Two of these posts hold up the fabric back of a chair; 40,000 a year serve both sides. Take the centre of the foot, on top of the arm's base rail, as datum. The post rakes back 8°, but its mortise in the base rail is vertical: 22 mm across the rail, 34 mm along it and 27 mm deep. A 4 mm screw crosses that mortise 13.5 mm down.

A level armrest comes in from the front, centred 158.6 mm up. Its end is 20 × 20 mm with 4 mm corners and reaches the post's axis. The back is 152 mm high. Its sewn sleeves slip on from above, and its lower edge sits 194 mm up the post. A leaning sitter loads each post with 150 N rearward and 260 N inward, 270 mm up.

The two forces combine to 300 N, and the worst bending is at the foot. About the tenon's two axes I get roughly 10 + 26 = 36 MPa, so I let the tenon fill the 22 × 34 mm mortise, less 0.1 mm for glue. The post above it is 24 × 44 mm, which gives a shoulder all round.

From there it tapers to 34 × 36 mm at 175 mm, leaving wood on both sides of the armrest's mortise. Above that a rounded shoulder stops the sleeves, and the post becomes a 23 mm round. The round starts about 82 mm below the load, so it sees 25 Nm and 21 MPa. It ends at 368 mm with an 8 mm tip radius, so that the sleeves start easily.

Oak suits these stresses. The post is routed from two sides, which gives the flat foot and the round top on one machine. The tenon's pilot runs right across, so one piece serves left and right.

CAD program (FreeCAD, mm):

```python
"""Back post."""

from math import cos, radians, sqrt

import FreeCAD as App
import Part
from FreeCAD import Vector

FIT = 0.1  # glue line
RAIL_TOP = 608
CLOTH = 0.8
TAPE = 0.3
PINCH = 0.1  # the seat is squeezed under the base rails
BASE_W = 41
BASE_H = 27
POST_RAKE, POST_L, POST_D, POST_TIP_R = 8, 368, 23, 8
POST_SHOULDER, POST_SWELL, POST_COVE, POST_R = 175, 48, 4, 4  # POST_SWELL: the circle that the shoulder is rounded from
POST_WIDE = (24, 34)  # at the foot, at the shoulder
POST_DEEP = (44, 36)  # likewise
POST_TENON_L, POST_TENON_W, POST_TENON_T = 26.5, 34, 22  # shouldered all round; its cheeks are glued to the rail's long grain
ARM_Z, ARM_T, ARM_R = 796, 20, 4
ARM_NECK = 20
PILOT_D = 3
TIE_L = 35  # a screw across the base rail pins the back post's tenon

SEAT_Z = RAIL_TOP + 2 * (CLOTH + TAPE)
BASE_Z = SEAT_Z + TAPE - PINCH

ARM_END = (ARM_Z - BASE_Z - BASE_H) / cos(radians(POST_RAKE))  # the armrest ends on the back post's axis
POST_MORTISE = App.Placement(Vector(0, 0, ARM_END), App.Rotation(Vector(1, 0, 0), -POST_RAKE - 90))
POST_TENON = App.Placement(Vector(0, 0, 0), App.Rotation(Vector(1, 0, 0), -POST_RAKE))  # square to the base rail
POST_PILOT = POST_TENON * App.Placement(
    Vector(BASE_W / 2, 0, -BASE_H / 2), App.Rotation(Vector(0, 1, 0), 90)
)  # on the base rail's outer face


def post_profile():
    """Half the round outline that bounds a back post, radius over height, from the tenon's end to the tip."""
    swell, top = POST_SWELL / 2, POST_D / 2
    bead = swell - top - POST_COVE
    neck = POST_SHOULDER + bead + POST_COVE
    tip = POST_L - POST_TIP_R
    diagonal = Vector(sqrt(0.5), 0, sqrt(0.5))

    a = Vector(0, 0, -POST_TENON_L)
    b = Vector(swell, 0, -POST_TENON_L)
    c = Vector(swell, 0, POST_SHOULDER)
    d = Vector(swell - bead, 0, POST_SHOULDER + bead)
    e = Vector(top, 0, neck)
    f = Vector(top, 0, tip)
    g = Vector(top - POST_TIP_R, 0, POST_L)
    h = Vector(0, 0, POST_L)
    curves = [
        Part.LineSegment(a, b),
        Part.LineSegment(b, c),
        Part.Arc(c, Vector(swell - bead, 0, POST_SHOULDER) + diagonal * bead, d),
        Part.Arc(d, Vector(top + POST_COVE, 0, neck) - diagonal * POST_COVE, e),
        Part.LineSegment(e, f),
        Part.Arc(f, Vector(top - POST_TIP_R, 0, tip) + diagonal * POST_TIP_R, g),
        Part.LineSegment(g, h),
        Part.LineSegment(h, a),
    ]
    return Part.Face(Part.Wire([curve.toShape() for curve in curves]))


def post_section(z):
    """Width and depth of the back post's tapered part."""
    return [foot + (top - foot) * z / POST_SHOULDER for foot, top in (POST_WIDE, POST_DEEP)]


def rounded(width, height, r):
    x, y = width / 2, height / 2
    u, v = x - r, y - r
    up = Vector(0, 0, 1)
    return Part.Wire([
        Part.makeLine(Vector(x, -v, 0), Vector(x, v, 0)),
        Part.makeCircle(r, Vector(u, v, 0), up, 0, 90),
        Part.makeLine(Vector(u, y, 0), Vector(-u, y, 0)),
        Part.makeCircle(r, Vector(-u, v, 0), up, 90, 180),
        Part.makeLine(Vector(-x, v, 0), Vector(-x, -v, 0)),
        Part.makeCircle(r, Vector(-u, -v, 0), up, 180, 270),
        Part.makeLine(Vector(-u, -y, 0), Vector(u, -y, 0)),
        Part.makeCircle(r, Vector(u, -v, 0), up, 270, 360),
    ])


def foot_block(width, depth):
    block = Part.makeBox(width, depth, POST_TENON_L, Vector(-width / 2, -depth / 2, -POST_TENON_L))
    block.Placement = POST_TENON
    return block


sections = [
    rounded(*post_section(z), POST_R).translated(Vector(0, 0, z))
    for z in (-POST_R, POST_L + 1)
]
post = Part.makeLoft(sections, True, True)
post = post.common(post_profile().revolve(Vector(0, 0, 0), Vector(0, 0, 1), 360))

foot_waste = foot_block(2 * POST_SWELL, 2 * POST_SWELL)
tenon = foot_block(POST_TENON_T - FIT, POST_TENON_W - FIT)
post = post.cut(foot_waste).fuse(tenon)

# for the armrest
mortise = Part.Face(rounded(ARM_NECK, ARM_T + FIT, ARM_R)).extrude(Vector(0, 0, POST_SWELL))
mortise.Placement = POST_MORTISE

pilot = Part.makeCylinder(PILOT_D / 2, TIE_L, Vector(0, 0, -TIE_L))
pilot.Placement = POST_PILOT

result = post.cut(mortise).cut(pilot)
Part.show(result)
```
